- A ring of 24 sprung contact fingers on a carrier needs a cover that holds fingers and springs in and smooths the electric field in front. It works in SF6 at 12 kV, with 75 kV impulse.
- Heights are from the carrier's finger shoulder, towards the open gap.
- Carrier: male thread M82 × 1.5 from −8 to 0 mm, above an 85 mm shoulder at −11 mm; a comb of 78.5 mm diameter from 22 to 28 mm.
- Fingers: up to 40 mm high, 77.4 mm across outside and 65 mm inside at their ends.
- Leaf springs on the fingers have their crests at 20 mm. Free, they stand at 80.4 mm diameter; they must be pressed in to 79 mm.
- A 60 mm cylinder slides through the middle.
- The vessel leaves 86 mm diameter free.
- With the breaker open, the opposite live ring stops at 80 mm.
- Two per pole, 6,000 a year.

One turned ring does the holding, the spring loading and the field control. Aluminium 6061 from thick tube carries the small spring forces.

Behind the thread the bore starts at 80.5 mm, which lets the free springs pass. A cone then narrows it to 79 mm by 10 mm height, so sliding the shield on loads all 24 springs together. The same bore clears the comb by 0.25 mm a side.

A lip at 40.3 mm stops the fingers from sliding out. Its 66 mm opening overlaps their ends and leaves 3 mm round the cylinder.

The front face is at 45 mm. With the breaker open, 35 mm of gas remains: 75 / 35 = 2.1 kV/mm on average. Edges see more, so the outer one is rounded 5 mm and the lip's inner one 3 mm; a voltage test has to confirm them.

The outside is 85 mm, flush with the carrier's shoulder and inside the 86 mm allowed. Two 4 mm holes take a hook spanner, as the smooth ring offers no other grip.

CAD program (FreeCAD, mm):

```python
"""Shield."""

import math

import FreeCAD as App
import Part
from FreeCAD import Vector

FINE = 1.5
RELIEF = 3
SHIELD_THREAD, SHIELD_GRIP, SHIELD_D, SHIELD_BORE = 82, 11, 85, 79
FINGER_L = 40
SHIELD_OUT = [(SHIELD_D, -SHIELD_GRIP), (SHIELD_D, FINGER_L + 5, 5)]
SHIELD_IN = [(SHIELD_THREAD, -SHIELD_GRIP), (SHIELD_THREAD, 0), (SHIELD_THREAD + 0.4, 0), (SHIELD_THREAD + 0.4, RELIEF), (SHIELD_THREAD - FINE, RELIEF),
             (SHIELD_BORE, 10), (SHIELD_BORE, FINGER_L + 0.3), (66, FINGER_L + 0.3), (66, FINGER_L + 5, 3)]  # the free leaves pass the thread, and the cone loads them
HOOK_D, HOOK_Z = 4, 28  # for a hook spanner


def outline(rows):
    """A face through the rows' corners, rounded where a row gives a radius."""
    points = [Vector(row[0], 0, row[1]) for row in rows]
    corners = []
    for i, row in enumerate(rows):
        corner = points[i]
        if len(row) == 3:
            radius = row[2]
            back = (points[i - 1] - corner).normalize()
            ahead = (points[(i + 1) % len(points)] - corner).normalize()
            half = back.getAngle(ahead) / 2
            reach = radius / math.tan(half)
            middle = corner + (back + ahead).normalize() * (radius / math.sin(half) - radius)
            corners.append((corner + back * reach, middle, corner + ahead * reach))
        else:
            corners.append((corner,))

    edges = []
    for i, corner in enumerate(corners):
        edges.append(Part.LineSegment(corners[i - 1][-1], corner[0]).toShape())
        if len(corner) == 3:
            edges.append(Part.Arc(*corner).toShape())
    return Part.Face(Part.Wire(edges))


def section(outside, inside=()):
    """Half section of a turned piece; solid if it has no inside."""
    inside = inside or [(0, outside[0][1]), (0, outside[-1][1])]
    return outline([(d / 2, *rest) for d, *rest in [*outside, *inside[::-1]]])


shield = section(SHIELD_OUT, SHIELD_IN).revolve(Vector(0, 0, 0), Vector(0, 0, 1), 360)
hook = Part.makeCylinder(HOOK_D / 2, 2 * SHIELD_D, Vector(-SHIELD_D, 0, HOOK_Z), Vector(1, 0, 0))
shield = shield.cut(hook)

result = shield
Part.show(result)
```
